- Body and palm grip of a hand-squeezed dosing syringe; 4,000 a year.
- Datum: barrel axis, where the barrel enters the frame; x rearward, y up, z sideways.
- Barrel sleeve: M32 × 1, then a 30.8 mm pilot ending at x 9.4. Gasket, 29.2 mm, seats at x 10.
- Dose disc: 12.9 mm hub, thrust at x 31; M3 retaining screw from above at x 23. Detent pin 3.2 mm, at y −9.5, with an M4 plug in front.
- Plunger rod: 7.9 mm, also guided from x 61 to 80.
- Lever: turns 19° about (44, −36.5), filling z above 0 within 12 mm of that point, and 11 mm thick, centred on z = 0, beyond it; screw M6 × 0.5 with a 9.9 mm shoulder 1.2 deep. At rest it leans on the line (66, −22) to (61.5, −38).
- Pawl tail rests at y −22, x 69.
- Return spring: 13.4 mm inside, ends at (76.5, −80), 23 N.
- Loads: barrel pulls forward 280 N; palm 150 N at y −86.
- Steam at 134 °C.

Barrel, pivot and palm grip must stay in line under 280 N, in a shape that a hand can hold. A hot brass forging gives the curved grip and the ribs in one piece and machines cleanly for the bores. The dies part on z = 0, with 4° of draft on the webs and round edges.

Only one strut links the neck to the pivot, because the disc needs the gap behind the neck. It is 8 mm thick, but the cut for the lever leaves 4 mm at the boss's edge, about 11 mm deep: 280 × 28/(4 × 11²/6) = 97 MPa, below yield. A web carries on from the pivot to the rear guide and backs the grip down to y −73, so little of the grip stands free above the palm load. The grip is an oval up to 7 × 13.5 mm.

Socket, neck and guide are bored on one axis so the rod runs freely. The 12 mm boss is cut to half thickness for the lever. A tapered seat with a pilot narrowing from 13 to 12 mm centres the spring.

CAD program (FreeCAD, mm):

```python
"""Frame."""

import FreeCAD as App
import Part
from FreeCAD import Vector
from math import degrees, radians, sin, tan

GASKET_D = 29.2
SLEEVE_D = 32
SLEEVE_PITCH = 1
TICK_DEPTH = 0.2
GUIDE_BORE = 8
DISC_D = 28
NECK_BORE = 13
SCREW_Z = -8
DETENT_R = 9.5
DETENT_HOLE = 3.3
PLUG_TAP_L = 6
INDEX_L = 5
DRAFT, EDGE_R, STOCK = 4, 1, 1
SOCKET_D, SOCKET_L, NECK_D, NECK_X = 35.5, 13, 25, 31
SOCKET_MOUTH, SOCKET_TAP_L, LEDGE_X, FLOOR_X = 32.4, 7.9, 9.4, 10  # the sleeve lands on the ledge, the rear gasket lies inside it on the floor
GUIDE_D, GUIDE_X, GUIDE_MOUTH = 15, (61, 80), 9.6
PIVOT = Vector(44, -36.5, 0)
BOSS_D = 23.4
BOSS_T = 12
LAP_D = 24.2
BOSS = [(BOSS_D / 2, 0), (BOSS_D / 2 - BOSS_T / 2 * tan(radians(DRAFT)), BOSS_T / 2, EDGE_R)]
WEB_T = 8
STRUT = [(19.5, -5, 1.5), (21.5, -22.5, 3), (37, -34, 1.5), (44, -30, 1.5), (41, -20.5, 1.5), (36, -20, 4), (30, -15, 1.5), (30, -5, 1.5)]
WEB = [(46, -43, 1.5), (54, -51.5, 1.5), (66, -57, 25), (80, -73, 1.5), (81, -69, 1.5), (77, -57, 5), (75.5, -46, 5), (80, -38, 5), (87.5, -34, 1.5), (87, -31, 1.5),
       (79, -28, 8), (78.5, -3, 1.5), (67, -3, 1.5), (72, -21, 1.5), (65, -21, 1.5), (60.5, -37, 1.5), (50, -37, 1.5)]
LEDGE_Y = -22  # tips the pawl clear of the teeth while the grip is open
OPEN_STOP = [(66, LEDGE_Y), (61.5, -38)]  # the lever's head rests on this face
NOTCH = [(60, -7.7), (69.3, -7.7, 2.1), (73.5, LEDGE_Y, 2.1), (*OPEN_STOP[0], 0.5), (*OPEN_STOP[1], 2.1), (56.5, -38, 2.1), (56.5, -20)]
REAR_GRIP = [(98, -29.8, 1.2, 4), (96.5, -30.3, 2.6, 7.5), (92.5, -31.5, 3.6, 10.5), (86.5, -33.5, 4.5, 12.5), (80.5, -37.5, 5.5, 13), (76.5, -43.5, 6, 13.5),
             (75.5, -50, 6.5, 13.5), (77, -58, 6.5, 13.5), (80.5, -67, 7, 13.5), (84, -77, 7, 13.5), (87.5, -87, 7, 13.5), (90, -97, 6.5, 13.5), (91, -107, 6.5, 13.5),
             (92.5, -117, 6, 13.5), (95.5, -126.5, 5.5, 13.5), (102, -134.5, 5, 13.5), (109, -139, 4, 13), (115, -140.3, 3, 10.5), (118, -140.5, 1.5, 5)]
INDEX = [(NECK_X - INDEX_L, NECK_D / 2), (GUIDE_X[1] - 1 - INDEX_L, GUIDE_D / 2)]  # where each index line starts
PIVOT_D = 10
PIVOT_SUNK = 1.2
PIVOT_THREAD = 6
SPRING_Y, SPRING_X = -80, (21.5, 76.5)
PEG = [(-7.5, 3), (-3.5, 3, 1.5), (-1.2, 7.7, 0.5), (-0.1, 7.7), (0, 6.5), (2.6, 6, 1), (3, 1)]  # (along, radius) from the spring's end: stalk, taper, shoulder, pilot
PEG_T = 5  # over its two flats
PEG_WEB = [(-6, 0, 1.5), (-0.3, 0, 1.5), (-0.3, 7.7, 1.5), (-6, 10, 1.5)]  # joins the taper to the grip on the side where the grip leans over it
ORIGIN, X, Y, Z = Vector(0, 0, 0), Vector(1, 0, 0), Vector(0, 1, 0), Vector(0, 0, 1)


def rounded(corners):
    """The start, middle, end and centre of the arc at each corner."""
    points, arcs = [Vector(c[0], c[1], 0) for c in corners], []
    for i, corner in enumerate(corners):
        p, r = points[i], corner[2] if len(corner) > 2 else 0
        back = (points[i - 1] - p).normalize()
        ahead = (points[(i + 1) % len(points)] - p).normalize()
        half = back.getAngle(ahead) / 2
        inward = (back + ahead).normalize()
        centre = p + inward * (r / sin(half))
        arcs.append((p + back * (r / tan(half)), centre - inward * r, p + ahead * (r / tan(half)), centre))
    return arcs


def joined(arcs):
    """The face inside a row of arcs with straight lines between them."""
    edges = []
    for i, (start, middle, end, *_) in enumerate(arcs):
        edges.append(Part.makeLine(arcs[i - 1][2], start))
        if (end - start).Length > 1e-6:
            edges.append(Part.Arc(start, middle, end).toShape())
    return Part.Face(Part.Wire(edges))


def outline(corners):
    return joined(rounded(corners))


def both_halves(upper):
    """An upper half, joined to its mirror image below the parting."""
    return upper.fuse(upper.mirror(ORIGIN, Z)).removeSplitter()


def turned(profile, bore=0):
    """A profile, closed along its bore and revolved about z."""
    face = outline([(bore / 2, profile[0][1]), *profile, (bore / 2, profile[-1][1])])
    return face.rotated(ORIGIN, X, 90).revolve(ORIGIN, Z, 360)


def forged_round(profile, y=0):
    """A round feature whose axis lies along x in the parting."""
    face = outline([(profile[0][0], 0), *profile, (profile[-1][0], 0)])
    return face.rotated(ORIGIN, X, 90).revolve(ORIGIN, X, 360).translated(Vector(0, y, 0))


def forged_web(corners, thickness):
    """A web, with draft and a round edge; its corners run counterclockwise."""
    height = thickness / 2
    inset = height * tan(radians(DRAFT))
    low, top, faces = rounded(corners), [], []
    for start, middle, end, centre in low:
        axis = (start - centre).cross(end - centre)
        change = inset / (start - centre).Length
        scale = 1 - change if axis.z > 0 else 1 + change
        raised = [centre + (p - centre) * scale + Z * height for p in (start, middle, end)]
        angle = degrees((start - centre).getAngle(end - centre))
        faces.append(Part.makeLine(start, raised[0]).revolve(centre, axis, angle))
        top.append(raised)
    for i in range(len(low)):
        a, b, c, d = low[i - 1][2], low[i][0], top[i][0], top[i - 1][2]
        faces.append(Part.Face(Part.makePolygon([a, b, c, d, a])))
    web = Part.Solid(Part.Shell(faces + [joined(low), joined(top)]))
    web = web.makeFillet(EDGE_R, [e for e in web.Edges if e.BoundBox.ZMin > height - 0.01])
    return both_halves(web)


def forged_grip(rows):
    """A grip: full, oval sections along a curve."""
    path, sections, lean = Part.BSplineCurve(), [], tan(radians(DRAFT))
    path.interpolate([Vector(x, y, 0) for x, y, *_ in rows])
    spine = path.toShape()
    for x, y, thick, wide in rows:
        a, b = thick / 2, wide / 2
        centre = Vector(x, y, 0)
        along = spine.tangentAt(path.parameter(centre))
        across = Vector(-along.y, along.x, 0)
        side = [(a, 0), (0.9 * a, 0.55 * b), (0.6 * a, 0.9 * b)]
        points = [*side, (0, b), *[(-u, v) for u, v in side[::-1]]]
        arch = Part.BSplineCurve()
        arch.interpolate(Points=[centre + across * u + Z * v for u, v in points],
                         InitialTangent=Z - across * lean, FinalTangent=Z * -1 - across * lean)
        sections.append(Part.Wire([arch.toShape(), Part.makeLine(centre - across * a, centre + across * a)]))
    return both_halves(Part.makeLoft(sections, True, False, False, 8))


def forged_peg(x, y):
    """The seat of the grip spring, which lies on its -x side."""
    seat = forged_round([(x - along, *rest) for along, *rest in PEG], y)
    seat = seat.common(Part.makeBox(20, 20, PEG_T, Vector(x - 10, y - 10, -PEG_T / 2)))
    web = forged_web([(x - along, y + across, r) for along, across, r in PEG_WEB[::-1]], PEG_T)
    return seat.fuse(web).removeSplitter()


def mouth(d, x=0):
    """A chamfer of 45 degrees at a hole that runs along x."""
    return Part.makeCone(d / 2, d / 2 - 1, 1, Vector(x, 0, 0), X)


def scribed(x, y, length):
    """An engraved line along x, from y down."""
    low, high = y - TICK_DEPTH, y + TICK_DEPTH
    corners = [Vector(x, low, 0), Vector(x, high, 2 * TICK_DEPTH), Vector(x, high, -2 * TICK_DEPTH)]
    return Part.Face(Part.makePolygon(corners + corners[:1])).extrude(X * length)


def frame_forging():
    """The frame as forged."""
    r, n, g = SOCKET_D / 2, NECK_D / 2, GUIDE_D / 2
    socket = forged_round([(-2.5 * STOCK, 0.5), (-STOCK, r, 1.5), (SOCKET_L, r, 1.5), (SOCKET_L + 0.5, n, 1.5), (NECK_X + STOCK, n, 1.5), (NECK_X + 2 * STOCK, 2)])
    return socket.multiFuse([
        forged_round([(GUIDE_X[0], 3), (GUIDE_X[0] + 0.4, g, 1), (GUIDE_X[1] - 0.4, g, 1), (GUIDE_X[1], 3)]),
        forged_web(STRUT, WEB_T),
        forged_web(WEB, WEB_T),
        both_halves(turned(BOSS)).translated(PIVOT),
        forged_grip(REAR_GRIP),
        forged_peg(SPRING_X[1], SPRING_Y),
    ]).removeSplitter()


detent = Vector(FLOOR_X, -DETENT_R, 0)
cuts = [
    # Socket, neck and guide, in one line
    Part.makeBox(10, 50, 50, Vector(-10, -25, -25)),
    Part.makeCylinder(SLEEVE_D / 2, SOCKET_TAP_L, ORIGIN, X),
    Part.makeCylinder((SLEEVE_D - SLEEVE_PITCH) / 2, LEDGE_X, ORIGIN, X),
    Part.makeCylinder(GASKET_D / 2, FLOOR_X, ORIGIN, X),
    Part.makeCylinder(NECK_BORE / 2, NECK_X + 3, ORIGIN, X),
    Part.makeCylinder(GUIDE_BORE / 2, GUIDE_X[1] + 1, ORIGIN, X),
    mouth(SOCKET_MOUTH),
    mouth(GUIDE_MOUTH, GUIDE_X[0]),
    # detent bore, M4 at its mouth
    Part.makeCylinder(DETENT_HOLE / 2, NECK_X + 3 - FLOOR_X, detent, X),
    Part.makeCylinder(2, PLUG_TAP_L, detent, X),
    # the disc's thrust face
    Part.makeBox(3, DISC_D + 2, DISC_D, Vector(NECK_X, -(DISC_D + 2) / 2, -DISC_D / 2)),
    # M3 for the disc's screw
    Part.makeCylinder(1.5, NECK_D, Vector(NECK_X + SCREW_Z, 0, 0), Y),
    *[scribed(x, y, INDEX_L) for x, y in INDEX],
    # Ledge, open stop, lap and pivot thread
    outline(NOTCH).translated(Z * -BOSS_T).extrude(Z * (2 * BOSS_T)),
    Part.makeCylinder(LAP_D / 2, BOSS_T, PIVOT),
    Part.makeCylinder(PIVOT_D / 2, PIVOT_SUNK, PIVOT - Z * PIVOT_SUNK),
    Part.makeCylinder(PIVOT_THREAD / 2, 2 * BOSS_T, PIVOT - Z * BOSS_T),
]

frame = frame_forging()
for tool in cuts:
    frame = frame.cut(tool)

result = frame.removeSplitter()
Part.show(result)
```
